Fitters test an oil relay by pressing this button with a finger, at up to 30 N, and it has to end the stroke after 20 mm. Heights run from the top of the guide below it, a flat ring of 6.5 mm bore and 8.4 mm outside: the 4 mm rod that it drives ends in an M3 thread 33.5 mm up, and a removable cap with a 9 mm bore closes over it at 34.5 mm. A return spring, 6.2 mm outside with 23 coils of 0.6 mm wire, stands in a pocket 10 mm deep in the guide and pushes back with 3.6 to 9.3 N; 2,000 buttons are needed a year.

The button's length sets the stroke. It is 13.5 mm long with its top level with the rod's end, so its lower edge rests 33.5 - 13.5 = 20 mm above the guide. There it lands metal on metal: 30 N on a ring of 22 mm² is 1.4 MPa, and a hard push goes into the guide instead of the works.

The spring needs room at that moment. Its 23 coils take at least 23 × 0.6 = 13.8 mm, and the guide's pocket is only 10 mm deep. A pocket 9 mm deep in the button makes 19 mm, so the coils never close up. It is 6.5 mm wide and leaves a wall of 1 mm.

The remaining 4.5 mm is tapped M3 for the rod. The rod's thread is 7 mm long and has no shoulder to stop the button, so the button is set level with the rod's end and held there with threadlocker. An outside diameter of 8.5 mm clears the cap's bore by 0.25 mm all round.

It is turned from C360 brass and left unplated, since the cap keeps the weather off.

CAD program (CadQuery, mm):

```python
"""Test button. Z = 0 is its lower edge, which rests 20 mm above the guide's top."""

import cadquery as cq

M3 = (3, 0.5)
CAP_EDGE = 0.8
SPRING_POCKET_D = 6.5
BUTTON_D, BUTTON_L, BUTTON_POCKET = 8.5, 13.5, 9

button = (
    cq.Workplane("XY")
    .circle(BUTTON_D / 2)
    .extrude(BUTTON_L)
    .faces(">Z")
    .edges()
    .chamfer(CAP_EDGE)
    .faces(">Z")
    .workplane()
    .hole(M3[0])
    .faces("<Z")
    .workplane()
    .hole(SPRING_POCKET_D, BUTTON_POCKET)
)

result = button
```
